Users of a robot change its encoder batteries through an opening in a connector plate. The part closes this opening and carries the battery board, so that both come out together.

Datum: the centre of the opening.

- Connector plate: 4 mm steel, opening 100 × 72 mm with 4 mm corners. It may be tapped anywhere around the opening.
- Room on the plate, between connectors and other screws: 140 × 105 mm.
- Seal: a flat rubber gasket, 1 mm thick, to be squeezed to 0.8 mm all round.
- Battery board: 92 × 64 mm, on four threaded M3 standoffs at x = ±41, y = ±27, on the inner side.
- Coolant spray and metal dust outside, IP65.
- No load but the gasket's pressure and the board's weight.
- 800 a year.

A lid like this leaks where it bows between its screws. I make it of 4 mm steel, flat, and press it with ten M4 screws no more than 42 mm apart: four along each long side and one in the middle of each short side.

At 130 × 100 mm it stays within the free area. The screw holes, 4.5 mm wide, lie outside the opening with at least 3.7 mm of gasket between hole and opening. In a 4 mm plate their threads run right through, so they need sealing compound.

The four standoffs screw into M3 threads in the lid itself. Four millimetres gives eight turns of thread. The holes go right through, so these threads must be sealed with compound.

The outline and the ten holes are cut by laser, the four small threads are tapped in a jig, and the lid is painted against rust.

The model, in OpenSCAD:

```openscad
// Battery lid.

$fn = 96;

CLEARANCE = 4.5;  // M4
BATTERY_LID = [130, 100, 8];  // width, height, corner radius
BATTERY_LID_T = 4;

function grid(xs, ys) = [for (x = xs, y = ys) [x, y]];

BATTERY_LID_SCREWS = concat(grid([-57, -19, 19, 57], [-42, 42]), grid([-57, 57], [0]));  // tightened crosswise to 2 N m
STANDOFF_HOLES = grid([-41, 41], [-27, 27]);
STANDOFF_D = 3;  // M3, tapped through

module oblong(width, height, radius) {
    offset(r = radius)
        square([width - 2 * radius, height - 2 * radius], center = true);
}

module holes(points, d) {
    for (p = points)
        translate(p)
            circle(d = d);
}

linear_extrude(height = BATTERY_LID_T)
    difference() {
        oblong(BATTERY_LID[0], BATTERY_LID[1], BATTERY_LID[2]);
        holes(BATTERY_LID_SCREWS, CLEARANCE);
        holes(STANDOFF_HOLES, STANDOFF_D);
    }
```
